Sheets of this shape form the stator of a three-phase motor. The stack, 55.5 mm long, is also the motor's outer housing.

- Rotor: eight poles, 114.6 mm across its bandage, up to 4,000 rpm; peak torque 54 N m.
- Winding: twelve tooth coils, each 34 turns of two 1.25 mm wires, laid by a needle that needs a 4 mm lane.
- The shields at both ends are 191 mm square with corners recessed to 66 mm from the centre lines; the stack continues that outline.
- Four M8 screws run through at (86, 53.5) and its quarter turns, measured from the axis. Two opposite ones lie inside spring sleeves, 11 mm outside, which must touch every sheet.
- Winding caps locate with 2.6 mm pegs on a 175 mm circle at 45°.
- Heat passes along and out of the stack; no screws or welds may bridge the sheets inside the magnetic path.
- 666,000 sheets a year.

At 666,000 a year the sheet is stamped in a progressive die. At 4,000 rpm eight poles give 267 Hz. M400-50A at 0.5 mm is a compromise: thinner sheet loses less but needs more strokes for each stack. The coil comes with bonding varnish, so the stack holds together without welds.

The 116 mm bore leaves 0.7 mm of air round the rotor. Teeth are 16 mm wide. The yoke is about 9.7 mm at its thinnest, more than half a tooth, and each side carries about half a tooth's flux. Slot mouths are 4 mm wide for the needle.

All four screw holes are 11 mm: the sleeves press on every sheet's edge, and the free M8 screws have 1.5 mm of room all round. The pattern repeats each quarter turn, so sheets can be rotated in the stack to even out the coil's thickness.

The model, in build123d:

```python
"""Stator lamination."""

import math
from build123d import *

BODY_HALF = 95.5
NOTCH = 66  # the long corners are recessed for the mounting screws
LOBE_R, NOTCH_R = 7, 6
SHEET = 0.5
TIE_AT = (86, 53.5)
SLEEVE_D = 11
SLOTS = 12
SLOT_PITCH = 360 / SLOTS
STATOR_BORE = 116
TOOTH_W, TOOTH_ROOT = 16, 83
SLOT_MOUTH, SHOE_BACK = 4, 60  # the winding needle's lane is as wide as the mouth, down to the slot's bottom; copper fills 39% of the rest
PEG_D = 3
PEG_CIRCLE = 175


def tan(degrees):
    return math.tan(math.radians(degrees))


def turned(point, degrees):
    """The point (x, y, ...) turned about z; what follows x and y stays."""
    c, s = math.cos(math.radians(degrees)), math.sin(math.radians(degrees))
    return (point[0] * c - point[1] * s, point[0] * s + point[1] * c, *point[2:])


def polar(radius, degrees):
    return turned((radius, 0), degrees)


def fourfold(points):
    return [turned(p, 90 * k) for k in range(4) for p in points]


def outline(corners, z=0):
    """A face at height z through corners (x, y) or (x, y, radius)."""
    points = [c[:2] for c in corners]
    clockwise = sum(a[0] * b[1] - a[1] * b[0] for a, b in zip(points, points[1:] + points[:1])) < 0
    with BuildSketch() as flat:
        Polygon(*(points[::-1] if clockwise else points), align=None)
        for radius in sorted({c[2] for c in corners if len(c) > 2}):
            spots = [c[:2] for c in corners if c[2:] == (radius,)]
            fillet([v for v in flat.vertices() if any(math.dist((v.X, v.Y), s) < 1e-4 for s in spots)], radius)
    return flat.sketch.face().moved(Pos(0, 0, z))


def body_corners(grow=0):
    half, notch = BODY_HALF + grow, NOTCH + grow
    return fourfold([(half, -notch, LOBE_R + grow), (half, notch, LOBE_R + grow), (notch, notch, NOTCH_R - grow)])


def slot_corners(inset=0):
    """One side of a stator slot, which lies along x: from the back of the tooth's shoe to the bottom."""
    half, flank, root = SLOT_PITCH / 2, TOOTH_W / 2 + inset, TOOTH_ROOT - inset
    cos = math.cos(math.radians(half))
    back = SHOE_BACK + inset
    return [(back, back * tan(half) - flank / cos, 0.5 - inset), turned((root, -flank, 0.5 - inset), half), (root / cos, 0, 3 - inset)]


def both_sides(side):
    """Corners from one side of the x axis, with their mirror images; the last lies on the axis."""
    return [(c[0], -c[1], *c[2:]) for c in side[:-1]] + side[::-1]


def slot_outline():
    return both_sides([(STATOR_BORE / 2 - 3, SLOT_MOUTH / 2, 0.5), (SHOE_BACK, SLOT_MOUTH / 2, 0.5), *slot_corners()])


TIES = fourfold([TIE_AT])
PEGS = fourfold([polar(PEG_CIRCLE / 2, 45)])

with BuildPart() as sheet:
    with BuildSketch():
        add(outline(body_corners()))
        Circle(STATOR_BORE / 2, mode=Mode.SUBTRACT)
        with PolarLocations(0, SLOTS):
            add(outline(slot_outline()), mode=Mode.SUBTRACT)
        with Locations(*TIES):
            Circle(SLEEVE_D / 2, mode=Mode.SUBTRACT)
        with Locations(*PEGS):
            Circle(PEG_D / 2, mode=Mode.SUBTRACT)
    extrude(amount=SHEET)

result = sheet.part
```
